Each of the shooter's two motors hangs on a plate that stands 21 mm inside the shooter's side plate. Three of these pieces keep the two plates apart, so we need twelve a year.

They stand 43 mm from the motor's shaft, unevenly round it: 70°, 90° and 200° apart. An M5 screw enters each end through a 4 mm plate, 8 mm deep. On the motor's side the screw hole is 5.2 mm. On the other side it is 5.8 mm, because the motor is first centred by its shaft's bearing and only then screwed tight; friction at that end face must hold it. The motor's peak torque is about 2 N·m. One of the two motor plates also carries a geared drive, whose tooth force of up to 500 N passes up to 38 mm from the motor's shaft, and up to 56 mm from the common middle of the three pieces. A pulley with flanges 32 mm across turns between the pieces.

Friction under the end face does the holding, so that face decides the diameter. A 10 mm bar with 0.4 mm chamfers keeps a ring from 5.8 to 9.2 mm, 1.7 mm wide. An 8 mm bar would leave only 0.7 mm. The pieces stand 42, 24 and 46 mm from their common middle, about which the plate is turned with 500 x 56 + 2,000 = 30,000 N·mm. The farthest piece takes 30,000 x 46/(42² + 24² + 46²) = 310 N of that. With its third of the tooth force it must hold at most 310 + 500/3 = 480 N; a screw pulled to 4 kN holds about 0.15 x 4,000 = 600 N.

The piece is sawn from 6061 round bar, then faced to 21 mm at both ends. Equal lengths matter more than diameter here, since they keep the motor's shaft square to its bearing.

It is tapped M5 right through. With two 8 mm screws in 21 mm, 5 mm stays free between their tips, and a through thread needs no depth control. At 43 mm radius the bar clears the pulley's flange by 22 mm.

CAD program (CadQuery, mm):

```python
"""Standoff 21."""

import cadquery as cq

M5 = 5
STANDOFF_D = 10
BREAK = 0.4
LENGTH = 21

# Round bar with chamfered ends, tapped M5 through
result = (
    cq.Workplane("XY")
    .circle(STANDOFF_D / 2)
    .extrude(LENGTH)
    .edges("%CIRCLE")
    .chamfer(BREAK)
    .faces(">Z")
    .workplane(origin=(0, 0, LENGTH))
    .hole(M5)
)
```
